We need the floating middle piece of a small coupling between a motor shaft and its angle sensor. The two axes can be a few hundredths of a millimetre apart, and any rotational play shows up as a position error.

The shaft's end and the sensor's hub face each other 1.36 mm apart. Each has two dogs on one diameter, and the two pairs stand at right angles. A dog is 4 mm wide and reaches from 6 to 10 mm from the axis. Its flanks are parallel for the first 1.4 mm from its face, then taper.

The piece goes in through a 46 mm bore. It drives 0.03 N m, either way round, at up to 3,000 rpm and about 90 °C, with grease. 2,000 a year.

Sliding on dogs allows for the offset, but a plain slot needs clearance, and clearance is play. So each of the four windows has one rigid flank and, facing it, a spring finger that holds the dog against that flank.

Spring-hard phosphor bronze slides well on steel and makes a good spring. The disc is laser cut from 0.76 mm strip, which leaves 0.3 mm free on both sides, and tumbled. It is 44 mm across, to pass the 46 mm bore.

The finger is 1.5 mm wide and bends over about 12.75 mm. Its pad stands 0.2 mm into the dog's place, so it presses with 3 x 110,000 x 0.214 x 0.2 / 12.75³ = 7 N, at about 300 MPa in its root. Two fingers at 7.25 mm radius hold 0.1 N m before a dog leaves its flank, three times what the sensor needs.

CAD program (CadQuery, mm):

```python
"""Coupling disc."""

import cadquery as cq

HUB_D = 20
DOG_BORE = 12
DOG_W = 4
DOG_R = (HUB_D + DOG_BORE) / 4
DISC_D = 44
DISC_T = 0.76
WINDOW_FROM = 5
SLIT = 0.6
FINGER_W, FINGER_ROOT, FINGER_PAD, FINGER_GRIP = 1.5, 20, 2, 0.2  # each finger presses with 7 N, so there is no play up to 0.1 N m; the sensor needs 0.03


def outline(points, height):
    """A prism on the closed outline through (x, y) or (x, y, corner radius)."""
    body = cq.Workplane("XY").polyline([p[:2] for p in points]).close().extrude(height)
    for x, y, *radius in points:
        if radius:
            body = body.edges(cq.selectors.NearestToPointSelector((x, y, height / 2))).fillet(radius[0])
    return body


def disc_window():
    """The cut round the dog on +x: a rigid flank on one side, and on the other a finger whose pad presses the dog against it."""
    flank, relief, tip = DOG_W / 2, DOG_W / 2 + SLIT / 2, DOG_R - FINGER_PAD
    pad, back = flank - FINGER_GRIP, relief + FINGER_W
    return [(WINDOW_FROM, -flank), (FINGER_ROOT, -flank, 1), (FINGER_ROOT, relief, 1), (tip + FINGER_PAD + 1, relief), (tip + FINGER_PAD, pad), (tip + 0.5, pad), (tip, flank),
            (tip, back), (FINGER_ROOT, back, 0.25), (FINGER_ROOT, back + SLIT, 0.25), (WINDOW_FROM, back + SLIT, 0.8)]


window = outline(disc_window(), DISC_T)
result = cq.Workplane("XY").circle(DISC_D / 2).extrude(DISC_T)
for angle in (0, 90, 180, 270):
    result = result.cut(window.rotate((0, 0, 0), (0, 0, 1), angle))
```
